Two sensors at the front of a robot's base need one rigid support. We build 200 robots a year.

Datum: on the base plate's top, on the centreline, below the sonar's mounting face; y rearward, z up. The base plate has M5 nuts at x ±51, y 17. The twin sonar faces forward from y 0, with M3 screws at x ±25, z 98. The lidar, 74 mm in diameter and 190 g, stands on a level seat at z 126, centred at y 40, with M3 screws at x ±20 and y 20 and 60, driven from below. Each sensor's lead leaves at the centre of its mounting face.

A battery housing begins at y 89. Knocks reach 2 g. The lidar must stay level, and some damp air gets in from below.

The sonar needs an upright face and the lidar a level one above it, so a single strip with two bends does both jobs: foot, upright and top. I cut it from 2 mm DC01 steel and powder coat it against the damp.

The foot is 120 mm wide, which takes the screws 102 mm apart and holds the lidar level from side to side. The upright tapers to 76 mm, just wider than the lidar. The top runs 72 mm back, 17 mm short of the battery housing.

A 2 g knock on the lidar is 3.7 N, about 146 mm above the foot. That bends the foot's 120 x 2 mm fold with 0.54 N m, or 7 MPa, so no gussets are needed. Two 16 mm holes, behind the sonar and under the lidar, pass the leads straight through. The screw holes have play, 5.5 mm for M5 and 3.4 mm for M3.

CAD program (build123d, mm):

```python
"""Sensor mast. Carries the twin sonar on its upright and the lidar on its top.
Drawn in the robot's coordinates: the brief's datum lies at (0, -220, 77), with y rearward and z up as there."""

import math
from build123d import *

PLATE = 2
CHASSIS = 3
TWIN_SONAR_Z = 175
CASTER_H = 74
FLOOR_Z = CASTER_H + CHASSIS
LIDAR_Y = -180
LIDAR_Z = 203
MAST_Y = -220
LIDAR_SCREWS = [(x, y) for x in (-20, 20) for y in (-20, 20)]
MAST_SCREWS = [(x, -203) for x in (-51, 51)]
CLEAR = {3: 3.4, 4: 4.5, 5: 5.5, 6: 6.6, 8: 9}
UP = (0, 0, 1)
BACK = (0, 1, 0)


def seat(point, way=UP, across=None):
    """A place whose z points the given way."""
    return Location(Plane(origin=point, z_dir=way, x_dir=across or ((0, 0, 1) if abs(way[2]) < 0.5 else (1, 0, 0))))


def level(points, z, way=UP):
    return [seat((x, y, z), way) for x, y in points]


def about(centre, offsets):
    return [(centre[0] + x, centre[1] + y) for x, y in offsets]


def holes(places, d, depth=5):
    with Locations(*places):
        Hole(d / 2, depth)


def folded(faces, t, gap=0.15):
    """Sheet metal behind the given faces. The first is the base, anticlockwise seen from outside; each other face is bent
    from the first one that it meets, with an inside radius of one thickness, and its other shared edges are open seams."""
    faces = [[Vector(p) for p in face] for face in faces]
    sides = lambda face: list(zip(face, face[1:] + face[:1]))
    same = lambda e, f: (e[0] - f[0]).length + (e[1] - f[1]).length < 1e-4
    parent = {}
    for i in range(1, len(faces)):
        parent[i], flipped = next((j, same(e, f)) for j in range(i) for e in sides(faces[i]) for f in sides(faces[j]) if same(e, f) or same(e, f[::-1]))
        if flipped:
            faces[i].reverse()
    normals = [sum((a.cross(b) for a, b in sides(face)), Vector()).normalized() for face in faces]
    solids, roots = [], {}
    for i, face in enumerate(faces):
        n, lines = normals[i], []
        for a, b in sides(face):
            along, back = (b - a).normalized(), 0
            j = next((j for j, other in enumerate(faces) if any(same((b, a), f) for f in sides(other))), None)
            bend = j is not None and (parent.get(i) == j or parent.get(j) == i)
            if j is not None:
                half, convex = math.tan(math.radians(n.get_angle(normals[j])) / 2), n.cross(normals[j]).dot(along) > 0
                back = t * half * (convex + bend) + (0 if bend else gap)
            lines.append((a + n.cross(along) * back, along, j if bend else None))
        corners = [p + u * ((q - p).cross(v).dot(n) / u.cross(v).dot(n)) for (p, u, _), (q, v, _) in zip(lines[-1:] + lines, lines)]
        solids.append(Solid.extrude(Face(Wire.make_polygon(corners)), -n * t))
        roots.update({(i, line[2]): edge for line, edge in zip(lines, sides(corners)) if line[2] is not None})
    for i, j in parent.items():
        (a, b), n, turn = roots[j, i], normals[j], normals[j].cross(normals[i]).normalized()
        along = (b - a).normalized()
        start, end = sorted((p - a).dot(along) for p in roots[i, j])
        start, end = start if start > 1e-4 else 0, end if end < (b - a).length - 1e-4 else (b - a).length
        a, b = a + along * start, a + along * end
        centre = a - n * 2 * t if turn.dot(along) > 0 else a + n * t
        solids.append(Solid.revolve(Face(Wire.make_polygon([a, b, b - n * t, a - n * t])), n.get_angle(normals[i]), Axis(centre, turn)))
    return solids[0].fuse(*solids[1:]).clean()


TWIN_SONAR_SCREWS = [seat((x, MAST_Y + PLATE, TWIN_SONAR_Z), BACK) for x in (-25, 25)]

foot, top, y = 60, 38, MAST_Y
with BuildPart() as mast:
    add(folded([[(-foot, y, FLOOR_Z), (foot, y, FLOOR_Z), (foot, y, FLOOR_Z + 20), (top, y, FLOOR_Z + 70), (top, y, LIDAR_Z), (-top, y, LIDAR_Z), (-top, y, FLOOR_Z + 70),
         (-foot, y, FLOOR_Z + 20)],
                [(-foot, y, FLOOR_Z), (foot, y, FLOOR_Z), (foot, y + 28, FLOOR_Z), (-foot, y + 28, FLOOR_Z)],
                [(-top, y, LIDAR_Z), (top, y, LIDAR_Z), (top, LIDAR_Y + 32, LIDAR_Z), (-top, LIDAR_Y + 32, LIDAR_Z)]], PLATE))
    holes(level(MAST_SCREWS, FLOOR_Z), CLEAR[5])
    holes(level(about((0, LIDAR_Y), LIDAR_SCREWS), LIDAR_Z) + TWIN_SONAR_SCREWS, CLEAR[3])
    holes([seat((0, LIDAR_Y, LIDAR_Z)), seat((0, y, TWIN_SONAR_Z), BACK)], 16)

result = mast.part
```
